Crews set up a spraying drone by swinging its arms level and locking each by hand, often in gloves. This screw is the lock, and it must never fall into the field. Depths run from the outer face of the fixed lug.

- Fixed lug, 18 mm thick: mouth 7.8 mm to depth 3, a 20° ramp with rounded edges to depth 4.1, bore 7 mm to depth 10.5, then M6 to depth 18.
- Moving lug: starts at depth 18.2, 8.3 mm thick, with a 4.5 mm hole. It must be located, and pushed against a cheek beyond it.
- A 2 mm pin crosses the bore at depth 2, its centre 3.4 mm off the axis.
- Four turns must free the arm.
- The screw must not shake loose, and must keep wash water from running into the thread past its head.
- Side load: about 230 N on the moving lug in a hard landing.
- Number: 720 a year.

One turned piece does four jobs along its length. 420 stainless stands the washing and is stronger than 304 at the thin sections.

The tip is 4.3 mm thick and reaches 3.7 mm into the moving lug. In shear it sees 230 / 14.5 mm² = 16 MPa. Behind it a cone bears on the hole's edge and pushes the lug against the far cheek. Four turns draw the tip back to depth 17.9, just inside the fixed lug.

A 4.6 mm waist passes the pin with 0.1 mm to spare. The 6.9 mm collar below it can't pass, and meets the pin after exactly those four turns.

Next to the collar is a 2 mm groove for an O-ring of 1.5 mm cord. It seals the thread on the head's side, and its drag in the 7 mm bore resists shaking.

The head is 11 mm across and 7 mm high for fingers, with a 4 mm hexagon socket for a key.

The part in OpenSCAD (millimetres):

```openscad
// Lock screw. Its M6 thread runs in the fixed lug, its plain tip pins the moving lug, and its cone clamps that lug to the far cheek; a key in its knurled head tightens it.
// The O-ring drags in the fixed lug's bore over the whole travel, and the keeper pin in its waist holds it captive.
// z = 0 is the underside of the head, and the tip points to -z. When locked, the head stands 0.5 mm off the fixed lug's outer face, so a depth is -z - 0.5.
// The thread and the head's knurl aren't drawn.

$fn = 96;
eps = 0.01;

PITCH = 1;  // M6
LEAD_IN = 0.5;
LOCK_CHEEK = 18;
SIDE_PLAY = 0.2;
LOCK_HEAD_D = 11;
LOCK_HEAD_L = 7;
LOCK_GAP = 0.5;
LOCK_KEY = 4;
LOCK_GROOVE = 2;
LOCK_BORE = 7;
LOCK_WAIST_D = 4.6;
LOCK_COLLAR = 1.2;
LOCK_HOLE = 4.5;
LOCK_PLAY = 0.2;
LOCK_TIP = 3.7;
LOCK_TURNS = 4;  // they free the arm, and bring the screw's collar against the keeper pin
KEEPER_D = 2;
KEEPER_DEEP = 2;
LOCK_WAIST = LOCK_GAP + KEEPER_DEEP + KEEPER_D / 2 + LOCK_TURNS * PITCH;  // from under the head, as the next two
LOCK_RELIEF = LOCK_WAIST + LOCK_COLLAR + LOCK_GROOVE;
LOCK_THREAD = LOCK_GAP + LOCK_CHEEK + SIDE_PLAY;

tip = LOCK_HOLE - LOCK_PLAY;
cone = LOCK_THREAD + LOCK_PLAY / 2;
end = LOCK_THREAD + LOCK_TIP;
collar = LOCK_BORE - LOCK_PLAY / 2;

// A round piece, from the (diameter, z) corners of its half section.
module turned(points) {
    rotate_extrude()
        polygon([for (p = points) [p[0] / 2, p[1]]]);
}

difference() {
    turned([
        [0, -end],
        [tip - 2 * LEAD_IN, -end],
        [tip, 2 * LEAD_IN - end],
        [tip, -cone],
        [6, (6 - tip) / 2 - cone],
        [6, -LOCK_RELIEF],
        [LOCK_WAIST_D, -LOCK_RELIEF],
        [LOCK_WAIST_D, LOCK_GROOVE - LOCK_RELIEF],
        [collar, LOCK_GROOVE - LOCK_RELIEF],
        [collar, -LOCK_WAIST],
        [LOCK_WAIST_D, -LOCK_WAIST],
        [LOCK_WAIST_D, 0],
        [LOCK_HEAD_D, 0],
        [LOCK_HEAD_D, LOCK_HEAD_L],
        [0, LOCK_HEAD_L]
    ]);
    translate([0, 0, LOCK_HEAD_L - LOCK_KEY])
        cylinder(r = LOCK_KEY / 2 / cos(30), h = LOCK_KEY + eps, $fn = 6);
}
```
